Design the lift-off cover for the top of a small quadcopter used in greenhouse mist; 25 a year. Radii are from its centre, heights from the ground, in mm.

- It covers a battery 86 long and 62 wide, strapped down, with its top at 193.
- It covers the inner part of four arms on the diagonals: 16 mm tubes with their axes at 153. Motor mounts begin at radius 203.
- It rests on four posts at radius 96 on the diagonals, 9 across, their tops at 169.3. Each has a cup for a 6 x 2 magnet bonded to the cover, whose upper face lies at 170. The magnets hold 24 N in all, and a hand pulls the cover off.
- Propellers sweep everything beyond radius 123 above height 189.
- Two 3.3 mm battery wires leave rearward at height 175 and turn down 92 behind the centre. They must come out below.
- Side walls 59 from the centre rise to 157.5; the cover's edge overlaps them.

A thin shell this wide, at 25 a year, suits vacuum forming: one plug, one pull upward, then trimming on a router. I use ABS with a 0.8 mm wall. The pull rules out undercuts, so every feature opens up or down.

The dome rises to 211 over the battery and runs out into four lobes that follow the arms and come down to about 1 mm above the tubes. The lobes end at radius 161, where the shell is cut open for the tube. Where the propellers pass, the lobes are no higher than 167, so the blades clear them by over 20 mm.

Four flat-bottomed dimples, 7 mm across with 20 degree sides, put the magnets' seats at 170. At the rear a hood about 32 mm wide at the rim reaches 98 mm behind the centre. It is open below, so the battery wires turn down inside it and the cover still lifts straight off. The edge is trimmed to 156 at the sides, which overlaps the walls by 1.5 mm.

CAD program (build123d, mm):

```python
"""Canopy. The solid's z = 0 is the forming plug's foot, 141 above the ground; the heights in the constants are from the ground. The rear is toward -x."""

import functools
import math
from bisect import bisect
from build123d import *

ON = (Align.CENTER, Align.CENTER, Align.MIN)
ARM_ANGLES = (-45, -135, 135, 45)
TUBE_D = 16
CANOPY_WALL = 0.8
PLUG_Z, PLUG_R, LOBE_R = 141, 184, 161
DOME = ((0, 211, 0), (20, 210.5, 0.18), (40, 205.5, 0.48), (55, 197, 0.73), (70, 186, 1.03), (85, 177, 1.6), (100, 171.5, 2.5), (120, 167, 4), (140, 164.5, 5.7), (LOBE_R, 163, 7.3), (PLUG_R, 162, 8.6))
DOME_LEVELS = (PLUG_Z, 146, 151, 155.5, 159, 161.5, 163, 164.2, 165.5, 167.2, 169.3, 172, 175.5, 180, 185.5, 191.5, 197.5, 202.5, 206.5, 209, 210.3, 210.9)
RIM = ((75, 156), (105, 153.7), (125, 150.5), (145, 148), (170, 147.5))  # radius, height of the trimmed edge
HOOD_X, HOOD_Z, HOOD_EDGE, HOOD_DRAFT = -99, 180.5, 4, 4
HOOD_W, HOOD_LEN, HOOD_CORNER = 34, 70, 9
POST_R = 96
DIMPLE_Z = 170
DIMPLE_D, DIMPLE_DRAFT = 7, 20


def polar(r, angle):
    return r * math.cos(math.radians(angle)), r * math.sin(math.radians(angle))


def dome(column, r):
    """A column of DOME at radius r, on a smooth curve through its rows."""
    k = min(bisect([row[0] for row in DOME], r), len(DOME) - 1)
    slopes = [(DOME[min(i + 1, len(DOME) - 1)][column] - DOME[i - 1][column]) / (DOME[min(i + 1, len(DOME) - 1)][0] - DOME[i - 1][0]) if i else 0 for i in (k - 1, k)]
    a, b = DOME[k - 1], DOME[k]
    step = b[0] - a[0]
    t = (r - a[0]) / step
    return (1 + 2 * t) * (1 - t) ** 2 * a[column] + t * t * (3 - 2 * t) * b[column] + step * t * (1 - t) * ((1 - t) * slopes[0] - t * slopes[1])


def arch(r, z):
    """How much of a lobe's full-shouldered arch is left at radius r and height z: 1 at the plug's foot, 0 on the ridge."""
    return 1 - ((z - PLUG_Z) / (dome(1, r) - PLUG_Z)) ** 3 - (r / PLUG_R) ** 30


def under_skin(p):
    """Positive inside the canopy's outer skin, negative outside."""
    r = math.hypot(p.X, p.Y)
    return arch(r, p.Z) - (dome(2, r) * (p.X ** 2 - p.Y ** 2) / r ** 2) ** 2


def skin_radius(z, angle):
    """Where the skin lies at height z, toward that angle from +x."""
    inside, outside = 0, PLUG_R
    for _ in range(45):
        r = (inside + outside) / 2
        inside, outside = (r, outside) if under_skin(Vector(*polar(r, angle), z)) > 0 else (inside, r)
    return inside


def dome_contour(z, wall, steps=10):
    """The four-lobed section at height z, wall inside the skin: one eighth from valley to ridge, mirrored and repeated."""
    valley, ridge, eighth = skin_radius(z, 0), skin_radius(z, 45), []
    for k in range(steps + 1):
        r = valley + (ridge - valley) * (1 - math.cos(math.pi * k / steps)) / 2
        angle = math.degrees(math.acos(min(math.sqrt(max(arch(r, z), 0)) / dome(2, r), 1))) / 2
        p = Vector(*polar(r, angle), z)
        inward = Vector(*(under_skin(p + way.direction / 1000) - under_skin(p - way.direction / 1000) for way in (Axis.X, Axis.Y, Axis.Z))).normalized()
        inward = {DOME_LEVELS[0]: Vector(inward.X, inward.Y, 0), DOME_LEVELS[-1]: Vector(0, 0, -1)}.get(z, inward)
        eighth.append(p + inward * wall - Vector(0, 0, PLUG_Z))
    quarter = eighth[:-1] + [Vector(p.Y, p.X, p.Z) for p in eighth[:0:-1]]
    points = [p.rotate(Axis.Z, turn) for turn in (0, 90, 180, 270) for p in quarter]
    return Wire([Edge.make_spline(points, periodic=True, parameters=list(range(len(points) + 1)))])


@functools.cache
def canopy_body(wall):
    """The dome with its lobes, lead hood and magnet seats as one solid, wall inside the skin; at the full wall it is the forming plug."""
    with BuildPart() as hood:
        with BuildSketch(Plane.XY.offset(1)):
            with Locations((HOOD_X + HOOD_LEN / 2, 0)):
                RectangleRounded(HOOD_LEN - 2 * wall, HOOD_W - 2 * wall, HOOD_CORNER - wall)
        extrude(amount=HOOD_Z - PLUG_Z - 1 - wall, taper=HOOD_DRAFT)
        fillet(hood.edges().group_by(Axis.Z)[-1], HOOD_EDGE - wall)
    with BuildPart() as body:
        add(Solid.make_loft([dome_contour(z, wall) for z in DOME_LEVELS]))
        add(hood.part)
        seat = DIMPLE_D / 2 + wall * math.tan(math.radians(45 - DIMPLE_DRAFT / 2))
        with Locations(*[(*polar(POST_R, a), DIMPLE_Z + CANOPY_WALL - wall - PLUG_Z) for a in ARM_ANGLES]):
            Cone(seat, seat + DIMPLE_D * math.tan(math.radians(DIMPLE_DRAFT)), DIMPLE_D, align=ON, mode=Mode.SUBTRACT)
    return body.part


def rim_line():
    """The trimmed edge's height over the radius, as a curve to sketch with."""
    return Edge.make_spline([Vector(r, z - PLUG_Z) for r, z in RIM], tangents=[Vector(1, 0), Vector(1, 0)])


def under_rim():
    """All that the trimming takes from below the canopy's edge."""
    rim = rim_line()
    with BuildPart() as waste:
        with BuildSketch(Plane.XZ):
            with BuildLine():
                add(rim)
                Polyline(rim @ 1, (PLUG_R + 5, (rim @ 1).Y), (PLUG_R + 5, -5), (0, -5), (0, (rim @ 0).Y), rim @ 0)
            make_face()
        revolve(axis=Axis.Z)
    return waste.part


with BuildPart() as canopy:
    add(canopy_body(0))
    add(canopy_body(CANOPY_WALL), mode=Mode.SUBTRACT)
    add(under_rim(), mode=Mode.SUBTRACT)
    with PolarLocations(LOBE_R, 4, ARM_ANGLES[0]):
        Box(PLUG_R - LOBE_R + 5, 3 * TUBE_D, 4 * TUBE_D, align=(Align.MIN, Align.CENTER, Align.CENTER), mode=Mode.SUBTRACT)

result = canopy.part
```
